House an HC-SR04 rangefinder, stood on end, at the front of a desktop turret. It must look out freely and stay put when students handle it.

The datum is the front of the module's board, midway between its cans; z points forwards and y up. The board is 20 mm wide, 45 mm high and 1.6 mm thick, with corner holes at x ±8.25, y ±20.5. The cans are 16 mm across and 12 mm high at y ±13, each with a 13 mm mesh. A socket 12.4 mm long on the board's back opens towards +x, at mid-height; its body lies beyond the board's edge, from x 10.7 to 17.7.

A bracket closes the case from behind at z −3.6. Two ribs on it, 20.8 mm wide, press on the board's back at y ±20.5. Three 2 mm tapping screws pass through bracket and board at (±8.25, −20.5) and (8.25, 20.5) and reach 4 mm past the board's front. An overhang limits the top to y 25.2; end the bottom at y −28.5, level with the deck behind. Twenty a year are needed.

The module can only go in from behind, so the case is a box with an open back, printed face down in PLA. The can bores then stand upright and come out round, without support.

Each can sits in a 16.4 mm bore behind a lip 1 mm thick. The lip's window is 14.4 mm wide; it hides the can's rim and leaves the 13 mm mesh clear.

The board lies on four corner bosses, and the bracket's ribs press it against them. Three bosses have 1.6 mm pilots, 6 mm deep, so the 4 mm of screw never bottoms. The same screws hold bracket, board and case.

The side walls are 2.4 mm thick, which leaves the ribs 0.2 mm a side, so they locate the case as well. A notch 13.2 mm long in the +x wall, open to the back, lets the socket through with 0.4 mm at each end; it stands 4.7 mm out of the wall, and the plug goes in there. Outside, the case measures 26 x 53.5 x 16.8 mm, and its top stays 0.2 mm under the overhang.

CAD program (FreeCAD, mm):

```python
"""Sensor case. Its origin is on its face, between the two windows."""

import math
import FreeCAD as App
import Part
from FreeCAD import Vector

PLAY = 0.2  # a side, where printed pieces are pushed together
SCREW_LONG = 8
PILOT = 1.6
GRIP = 3  # thickness of the case's front; the pilots' depth is worked from it too
PILOT_DEEP = SCREW_LONG - GRIP + 1
SONAR_L = 45
CAN_H = 12
CAN_PITCH = 26
CAN_BORE = 16.4
CANS = [(0, side * CAN_PITCH / 2) for side in (-1, 1)]
SONAR_HOLES = [(x, y) for y in (-20.5, 20.5) for x in (-8.25, 8.25)]  # its corner holes, drilled out for the screws
SONAR_BOSS = 5
XH_PITCH = 2.5
XH_END = 2.45
CASE_W, CASE_H, CASE_FACE, CASE_R = 26, 53.5, -45.5, 2.5
CASE_WALL, CASE_LIP, CASE_WINDOW, CASE_EDGE = 2.4, 1, 14.4, 0.8
CASE_SEAM, CASE_GROOVE = 3, 0.4
CASE_CANS = 28.5  # the middle of the two windows above the case's bottom
CASE_SEAT = CASE_LIP + 2 * PLAY + CAN_H  # the rangefinder's board behind the face
PLATE_FRONT = -28.5
CASE_DEEP = PLATE_FRONT - CASE_FACE - PLAY
HEADER_NOTCH = 3 * XH_PITCH + 2 * XH_END + 4 * PLAY
CASE_SCREWS = SONAR_HOLES[:2] + SONAR_HOLES[3:]  # the three of them that take screws


def box(w, h, deep, x, y, z):
    """A box centred on x and y, standing on z."""
    return Part.makeBox(w, h, deep, Vector(x - w / 2, y - h / 2, z))


def rounded_box(w, h, r, deep, x, y, z):
    """The same with its four upright edges rounded."""
    s = box(w, h, deep, x, y, z)
    return s.makeFillet(r, [e for e in s.Edges if e.BoundBox.ZLength > deep / 2])


def sonar_bosses():
    """Four bosses round the rangefinder's holes, each running out into its corner."""
    return [
        rounded_box(3 * SONAR_BOSS, 3 * SONAR_BOSS, SONAR_BOSS / 2, CASE_SEAT - GRIP,
                    x + math.copysign(SONAR_BOSS, x), y + math.copysign(SONAR_BOSS, y), -CASE_SEAT)
        for x, y in SONAR_HOLES
    ]


middle = CASE_H / 2 - CASE_CANS
case = rounded_box(CASE_W, CASE_H, CASE_R, CASE_DEEP, 0, middle, -CASE_DEEP)
case = case.makeChamfer(CASE_EDGE, [e for e in case.Edges if e.CenterOfMass.z > -0.01])

# the seam line behind its face
seam = box(CASE_W + 2, CASE_H + 2, CASE_GROOVE, 0, middle, -CASE_SEAM - CASE_GROOVE)
seam = seam.cut(rounded_box(CASE_W - CASE_GROOVE, CASE_H - CASE_GROOVE, CASE_R - CASE_GROOVE / 2,
                            CASE_GROOVE, 0, middle, -CASE_SEAM - CASE_GROOVE))
case = case.cut(seam)

# the board's room
case = case.cut(box(CASE_W - 2 * CASE_WALL, SONAR_L + 4 * PLAY, CASE_DEEP, 0, 0, -CASE_SEAT - CASE_DEEP))
case = case.cut(box(2 * CASE_WALL + 1, HEADER_NOTCH, CASE_DEEP, CASE_W / 2, 0, -CASE_SEAT - CASE_DEEP))

# the cans' room, between four screw bosses
room = box(CASE_W - 2 * CASE_WALL, SONAR_L + 4 * PLAY, CASE_SEAT - GRIP, 0, 0, -CASE_SEAT)
for boss in sonar_bosses():
    room = room.cut(boss)
case = case.cut(room)

for x, y in CANS:  # HC-SR04 cans
    case = case.cut(Part.makeCylinder(CAN_BORE / 2, GRIP, Vector(x, y, -CASE_LIP - GRIP)))
    case = case.cut(Part.makeCylinder(CASE_WINDOW / 2, CASE_DEEP + 1, Vector(x, y, -CASE_DEEP)))
for x, y in CASE_SCREWS:
    case = case.cut(Part.makeCylinder(PILOT / 2, PILOT_DEEP, Vector(x, y, -CASE_SEAT)))

result = case.removeSplitter()
Part.show(result)
```
